- Thrust wall inside a track beam, behind the grease cylinder that tightens the belt.
- Datum: the cylinder's axis, and the face on which the cylinder's foot stands.
- Thrust: up to 100 kN rearward, through a foot 95 mm in diameter.
- The foot has a tenon, 24 mm long and 48 mm in diameter, with flats 26 mm apart above and below. It must not turn.
- An M12 bolt from the inboard side screws into the tenon, 12.5 mm behind the datum face, and keeps it in.
- The beam's walls stand 234 mm apart inside. Its top plate's underside is 85 mm above the axis.
- Directly under the plate, a roller comes up to 85 mm under the axis. Its crest, 58 mm ahead of the datum face, is 67 mm under the axis.
- 240 a year, in wet and mud.

The tenon and its cross bolt set the thickness. A 25 mm plate takes the 24 mm tenon, and a 13.5 mm bolt hole through its edge still has 5.75 mm of steel on each side. S355 of that thickness can be laser-cut, with the tenon's opening 0.3 mm larger all round. Only the bolt hole is drilled, in a jig.

Strength is tighter. As a strip held by the two walls alone, the plate sees 100 kN × (234 − 47.5) / 4 = 4.7 kN m. Beside the opening its section is (144 − 27) × 25² / 6 = 12,200 mm³, which gives 380 MPa, above yield. So it reaches right up to the top plate and is welded there too, as a third support. How much that edge takes is to be proved on a press.

Downward it ends 59 mm under the axis, clear of the roller. A tab through the inboard wall sets its position for welding.

The part in CadQuery (millimetres):

```python
"""Bulkhead. A bolt goes in through its edge, from inboard, and keeps the cylinder's tenon in.

x points inboard and y up from the floor; the cylinder's axis is at x = 0, y = 329.
The middle of the plate's thickness is z = 0, so the face for the cylinder's foot is 12.5 from it.
"""

import cadquery as cq

TENSION_Z = 329
BEAM_HALF = 125
WALL = 8
INSIDE_HALF = BEAM_HALF - WALL
TOP_Z = 422
BULKHEAD_T = 25
BULKHEAD_Z = 270
BULKHEAD_TAB = (358, 394)
M12_CLEAR = 13.5
TENON_D = 48
TENON_FLATS = 26
TENON_PLAY = 0.3


def web(bottom, top, tab, thickness):
    """A plate across the beam, with a tab through the inner wall."""
    return (
        cq.Workplane("XY")
        .polyline([
            (-INSIDE_HALF, bottom),
            (INSIDE_HALF, bottom),
            (INSIDE_HALF, tab[0]),
            (BEAM_HALF, tab[0]),
            (BEAM_HALF, tab[1]),
            (INSIDE_HALF, tab[1]),
            (INSIDE_HALF, top),
            (-INSIDE_HALF, top),
        ])
        .close()
        .extrude(thickness / 2, both=True)
        .edges("|Z and >X")
        .fillet(2)
    )


def tenon(play, length):
    return (
        cq.Workplane("XY")
        .circle(TENON_D / 2 + play)
        .extrude(length / 2, both=True)
        .intersect(cq.Workplane("XY").box(2 * TENON_D, TENON_FLATS + 2 * play, 2 * length))
    )


def bulkhead_blank():
    slot = tenon(TENON_PLAY, 2 * BULKHEAD_T).translate((0, TENSION_Z, 0))
    return web(BULKHEAD_Z, TOP_Z - WALL, BULKHEAD_TAB, BULKHEAD_T).cut(slot)


bolt_hole = (
    cq.Workplane("YZ", origin=(INSIDE_HALF, TENSION_Z, 0))
    .circle(M12_CLEAR / 2)
    .extrude(-INSIDE_HALF)
)

result = bulkhead_blank().cut(bolt_hole)
```
